- What it does: carries the idler wheel at the front of a crawler's track, and is drawn along two slots to tension the belt. It doesn't turn.
- Datum: the middle of the track.
- Side plates: inner faces at 26.5 mm and outer faces at 34.5 mm on each side, with slots 12.1 mm wide. It must not stand out past them.
- Bearings: two, 12 by 24 by 6 mm, with inner rings 15.6 mm across, between 19.5 and 25.5 mm from the middle. A 0.8 mm shim lies outside each.
- Tensioning: an M4 screw comes along each slot, in the middle of the plate's thickness, and pulls the axle.
- Belt load: up to 400 N in all, square to the axle.
- Wet, salty and gritty; 20 are needed each year.

Water and grit reach this axle, and its ends must still slide when the belt is tightened, so I turn it from stainless 316.

The middle is 14.98 mm across and 39 mm long. Its two shoulders set the bearings' inner rings, and stay inside the rings' 15.6 mm so that they don't rub the seals. The ends are 11.98 mm, a light slip fit in both bearings and slots. With the shims on, 0.2 mm of play remains at each side. The axle shares that play, so at 69 mm overall, flush with the plates, an end could stand 0.2 mm out past its plate, which it must not. I therefore make it 68 mm overall: each end stands 0.5 mm inside its plate's outer face, and still 0.3 mm inside when the axle has slid that way.

An M4 thread crosses each end 30.5 mm from the middle, in line with its screw. Pulling both ends separately also lets the fitter steer the belt true.

Each bearing puts 200 N on the axle, 8 mm from its screw. That is 1,600 N mm on a 12 mm section, or about 10 MPa. The bearings' bore sets the diameter, not strength.

CAD program (CadQuery, mm):

```python
"""Idler axle."""

import cadquery as cq

LEAD = 0.5  # lead-in chamfer
SLIP = 0.04
IDLER_W = 48
TRACK_BEARING, BEARING_FLANGE = (12, 24, 6), (26.5, 1.5)  # F6901
SIDE_Y = 26.5
SIDE_T = 8
SIDE_OUT = SIDE_Y + SIDE_T
AXLE_END = SIDE_OUT - 0.5  # the axle has 0.2 of side play, and must not stand out past the plates

IDLER_SHOULDER = IDLER_W / 2 + BEARING_FLANGE[1] - TRACK_BEARING[2]

d = TRACK_BEARING[0] - SLIP / 2
cross_holes = (
    cq.Workplane("YZ")
    .workplane(offset=-d)
    .pushPoints([(0, s * (SIDE_Y + SIDE_T / 2)) for s in (-1, 1)])
    .circle(4 / 2)
    .extrude(2 * d)
)
axle = (
    cq.Workplane("XY")
    .cylinder(2 * AXLE_END, d / 2)
    .faces("|Z")
    .edges()
    .chamfer(LEAD)
    .union(cq.Workplane("XY").cylinder(2 * IDLER_SHOULDER, (d + 3) / 2))
    .cut(cross_holes)
)

result = axle
```
